A washer pump's chamber is open below; this part closes it, strains the cleaner on its way in, and steadies the lower end of the fixed shaft. With the chamber's rim and axis as datum, the rim is 56 mm inside and 61 mm outside and seals on a 57 x 1.5 mm O-ring, four posts for 2.9 mm screws stand on a 67 mm circle at 45 degrees to the outlet, the 4 mm shaft ends 4.5 mm below, and a 9 mm thrust washer must lie 2 mm above, under a 50 mm impeller that starts at 2.9 mm. The pump hangs on a wall 64 mm forward and needs support from the housing's floor, 20 mm below; the housing leaves 39 mm to each side. Up to 12 L/min enters, the chamber holds 0.3 bar, the narrowest passage downstream is 7.8 mm, and 20,000 are made yearly.

Chamber pressure inside the seal pushes this plate down with at most 0.03 x 2,688 = 81 N, 20 N a screw. It is 65 mm square and 3 mm thick, moulded in PBT-GF30 V0, which is stiff and hardly swells in water, so the shaft's bore keeps its size.

- **Seal.** A 1.2 mm deep groove squeezes the 1.5 mm cord by a fifth. A low ring, 55.7 mm across, centres the plate in the chamber.
- **Strainer.** Eight 6 mm holes stop lumps that could block the 7.8 mm passage. They give 226 mm², so 12 L/min enters at 0.0002 / 0.000226 = 0.9 m/s.
- **Shaft.** A blind 4.15 mm bore holds 6.5 mm of it. Another 1 mm below its end lets the plate close on its seal before the shaft bottoms. The boss's top, at 2 mm, carries the thrust washer.
- **Feet.** Two 17 mm feet stand 24 mm behind the axis, away from the wall, so the pump doesn't hang on its wall screws alone.

The part in OpenSCAD (millimetres):

```openscad
// Impeller holder.

$fn = 180;

TAP_HOLE = 3.3;
SEAL_H = 1.2;
DRAFT = 0.7;
WALL = 2;
CHAMBER_D = 56;
POSTS = [33.5, 4, 45];  // radius, count, start angle
SHAFT_D = 4;
SHAFT_Z = -4.5;
END_PLAY = 1;
HOLDER_W = 65;
HOLDER_T = 3;
HOLDER_R = 12;
INLETS = [10.5, 8];  // radius, count
INLET_D = 6;
FEET = [[-10, 24], [10, 24]];
FEET_D = 4.4;
FEET_H = 17;
eps = 0.01;

module polar(radius, count, start = 0) {
    for (i = [0 : count - 1])
        rotate(start + i * 360 / count)
            translate([radius, 0, 0])
                children();
}

module pierce(d, depth = 8) {
    cylinder(d = d, h = depth, center = true);
}

module tube(outer, inner, length) {
    difference() {
        cylinder(d = outer, h = length);
        translate([0, 0, -eps])
            cylinder(d = inner, h = length + 2 * eps);
    }
}

// A drafted round boss that narrows away from z; a negative height points down.
module boss(d, z, height) {
    h = abs(height);
    translate([0, 0, z])
        mirror([0, 0, height < 0 ? 1 : 0])
            cylinder(h = h, r1 = d / 2, r2 = d / 2 - h * tan(DRAFT));
}

module plate() {
    difference() {
        translate([0, 0, -HOLDER_T])
            linear_extrude(HOLDER_T)
                offset(r = HOLDER_R)
                    square(HOLDER_W - 2 * HOLDER_R, center = true);
        // groove for the 57 x 1.5 O-ring
        translate([0, 0, -SEAL_H])
            tube(2 * 30.25, 2 * 28.25, SEAL_H + eps);
    }
}

difference() {
    union() {
        plate();
        tube(CHAMBER_D - 0.3, CHAMBER_D - 3, 1.5);
        boss(2 * SHAFT_D, 0, WALL);
        boss(2 * SHAFT_D, -HOLDER_T, SHAFT_Z - END_PLAY - 1.5 + HOLDER_T);
        for (xy = FEET)
            translate(xy)
                boss(FEET_D, -HOLDER_T, -FEET_H);
    }
    translate([0, 0, WALL])
        pierce(SHAFT_D + 0.15, 2 * (WALL - SHAFT_Z + END_PLAY));
    polar(INLETS[0], INLETS[1])  // strainer
        pierce(INLET_D);
    polar(POSTS[0], POSTS[1], POSTS[2])
        pierce(TAP_HOLE);
}
```
